Three small coils of a differential transformer need a common former, which also connects them to their leads.

Datum: the floor of the coil room.

- Room: 9.0 mm bore, 15 mm deep, open at the far end, where the terminal pins may stand out.
- A core 3.7 mm across and 8 mm long moves through without touching. At balance its middle is 6.1 mm from the datum; it moves 1.0 mm down and 0.3 mm up from there.
- Three equal coils in a row, the middle one centred on the balanced core, wound in 0.063 mm enamelled wire.
- Four coil ends must reach four terminal pins, 0.6 mm across and 5.5 mm long, at the end away from the datum. Leads are soldered to these pins.
- Coils and former stay still; 0 to 50 °C.
- Annual need: 3,000.

Soldering heats the pins, so the former is glass-filled PBT, which keeps its shape better than ABS would. It is injection moulded over the four pins.

Cheeks of 0.8 mm separate three chambers, each 3 mm long. The middle chamber runs from 4.6 to 7.6 mm, centred on 6.1 mm as the core needs. The last cheek is 3 mm thick and holds the pins 2.2 mm deep. Total length is 14.4 mm.

The cheeks are 8.8 mm across, which leaves 0.1 mm a side in the room for bonding. The hub is 6.6 mm. The bore starts at 4.8 mm and widens by 0.6 degrees a side, so its core pin draws, and it clears the moving core by at least 0.55 mm.

A notch 1.2 mm wide runs through all cheeks in one line and takes the fine wires to the pins below the cheeks' rims, where the room's wall can't scrape them.

CAD program (CadQuery, mm):

```python
"""Bobbin."""

from math import cos, radians, sin
import cadquery as cq

PLAY = 0.2
RIB_DRAFT = 0.6
CHEEK = 0.8
CHAMBER = 3
BOBBIN_BORE = 4.8
BOBBIN_HUB = 6.6
BOBBIN_D = 8.8
NOTCH_W = 1.2
PIN_CHEEK = 3
SOLDER_PIN_D = 0.6
SOLDER_DEPTH = 2.2
SOLDER_R = 3.45
SOLDER_PINS = [(SOLDER_R * cos(radians(a)), SOLDER_R * sin(radians(a))) for a in (-75, -35, 35, 75)]
BOBBIN_L = 3 * (CHEEK + CHAMBER) + PIN_CHEEK

bobbin = cq.Workplane("XY").circle(BOBBIN_HUB / 2).extrude(BOBBIN_L)
for k, thickness in enumerate((CHEEK, CHEEK, CHEEK, PIN_CHEEK)):
    cheek = (
        cq.Workplane("XY", origin=(0, 0, k * (CHEEK + CHAMBER)))
        .circle(BOBBIN_D / 2)
        .extrude(thickness)
    )
    bobbin = bobbin.union(cheek)

# the wires' way to the pins
notch = (
    cq.Workplane("XY")
    .center(BOBBIN_D / 2, 0)
    .rect(BOBBIN_D - BOBBIN_HUB - 2 * PLAY, NOTCH_W)
    .extrude(BOBBIN_L)
)
bore = cq.Workplane("XY").circle(BOBBIN_BORE / 2).extrude(BOBBIN_L, taper=-RIB_DRAFT)

# the pins are moulded in
pins = (
    cq.Workplane("XY", origin=(0, 0, BOBBIN_L - SOLDER_DEPTH))
    .pushPoints(SOLDER_PINS)
    .circle(SOLDER_PIN_D / 2)
    .extrude(SOLDER_DEPTH)
)

result = bobbin.cut(notch).cut(bore).cut(pins)
```
